- Holds the jack screw that tightens a toothed belt by pushing its idler away.
- Datum: the flat mounting face, and on it the line of the jack screw.
- Mounting: two M5 threads in the face, 13 mm either side of that line.
- Jack screw: M6 x 25, parallel to the face and 6 mm above it.
- It pushes, in two places, the edge of an 8 mm plate lying on the same face, 6 mm from the block; in a third, a 14 mm round stud whose foot is 3 mm high.
- Push: 540 N, steady.
- Up to 20 mm of height is free.
- Three per machine, 360 a year, indoors.

A 12 mm square bar puts the screw's line exactly at half height, with 3 mm of metal above and below the M6 thread. At that height the screw meets the 8 mm plate, and its thread just passes over the 3 mm foot of the stud, with nothing to spare. That is too little: a thread drilled 0.1 mm low can rub on the foot. At the stud, two M5 washers 1 mm thick therefore go under the block, one round each screw, and lift the thread 1 mm clear. With them, one block suits all three places. They are put in at assembly, so the model below shows only the block.

The thread runs through the full 12 mm, two diameters, which suits a screw that is turned again at every belt adjustment. That asks for steel: S235, zinc plated.

The push acts 6 mm above the face and tries to tip the block: 540 N x 6 mm, resisted over half its width, 6 mm, gives 270 N on each M5 screw. On the washers, which are 10 mm across, it is 540 N x 7 mm over 5 mm, or 378 N on each screw. Both are small.

The bar is sawn to 40 mm, leaving 7 mm from each 5.5 mm hole's centre to the end. Holes and thread are made in a jig.

The part in CadQuery (millimetres):

```python
"""Jack block. At the stud it stands on two M5 washers, 1 mm thick."""

import cadquery as cq

CLEAR = {2.5: 2.9, 3: 3.4, 4: 4.5, 5: 5.5, 6: 6.6, 8: 9}  # ISO 273 medium

JACK_BLOCK_L = 40
JACK_BLOCK_W = 12
JACK_BLOCK_HOLES = [(0, -13), (0, 13)]
JACK_BLOCK_TAP = 6

result = (
    cq.Workplane("XY")
    .box(JACK_BLOCK_W, JACK_BLOCK_L, JACK_BLOCK_W, centered=(True, True, False))
    .faces(">Z")
    .workplane(centerOption="CenterOfMass")
    .pushPoints(JACK_BLOCK_HOLES)
    .hole(CLEAR[5])
    .faces(">X")
    .workplane(centerOption="CenterOfMass")
    .hole(JACK_BLOCK_TAP)
)
```
